Cables to a robot's wrist run through the middle of a reducer whose hollow shaft spins at up to 3,750 rpm. Something fixed must keep them off it.

Distances are from the outer face of the fixed plate behind the reducer, along the shaft's axis:
- The plate is 12 mm thick, with an 18 mm H7 bore on the axis.
- The spinning shaft has a 21 mm bore and runs from 12.5 to 117 mm.
- Beyond it the way opens to 40 mm.
- The cable bundle is 13 mm across and twists ±180°.
- Allow 20 N of side push from the cables at the far end.
- The part may be held by the plate alone.
- Grease may be present outside it. Yearly need: 300.

Only the plate can hold this part, so it is a cantilever inside a spinning bore, and stiffness decides the material. A tube 20 mm outside and 16 inside leaves 0.5 mm to the shaft and 1.5 mm round the cables. Over 113 mm of free length, 20 N bends it by about 0.01 mm in steel. In a plastic of 3 GPa it would bend 0.7 mm and touch.

It is turned from stainless 304, which needs no coating inside the narrow gap.

The last 12 mm are reduced to 18.05 mm and pressed into the plate, 0.05 mm tight. The step to 20 mm stops against the plate's inner face and sets the depth. At 125 mm long, the tube ends 8 mm beyond the shaft, so the cables leave it clear of the spinning edge. Both mouths are flared inside so that they do not cut the sheaths.

The model, in CadQuery:

```python
"""Cable tube. z = 0 is the plate's outer face, and the tube runs from there toward -z, through the plate and the shaft."""

import cadquery as cq

J4_PLATE_T, TUBE_D, TUBE_NECK, TUBE_BORE, TUBE_L = 9, 20, 18, 16, 125

J4_PLATE_SPIGOT = 3
TUBE_SEAT_DEPTH = J4_PLATE_T + J4_PLATE_SPIGOT
TUBE_OUTSIDE = [(TUBE_NECK / 2 - 0.3, 0), (TUBE_NECK / 2 + 0.025, -1), (TUBE_NECK / 2 + 0.025, -TUBE_SEAT_DEPTH), (TUBE_D / 2, -TUBE_SEAT_DEPTH)]  # pressed in, 0.05 tight
TUBE_MOUTHS = [(TUBE_BORE / 2 + 0.4, 0), (TUBE_BORE / 2, -1.5)], [(TUBE_BORE / 2 + 1, -TUBE_L), (TUBE_BORE / 2, 3 - TUBE_L)]  # flared for the cables

tube = (
    cq.Workplane("XZ")
    .polyline([*TUBE_OUTSIDE, (TUBE_D / 2, -TUBE_L), *TUBE_MOUTHS[1], *TUBE_MOUTHS[0][::-1]])
    .close()
    .revolve(360, (0, 0, 0), (0, 1, 0))
)

result = tube
```
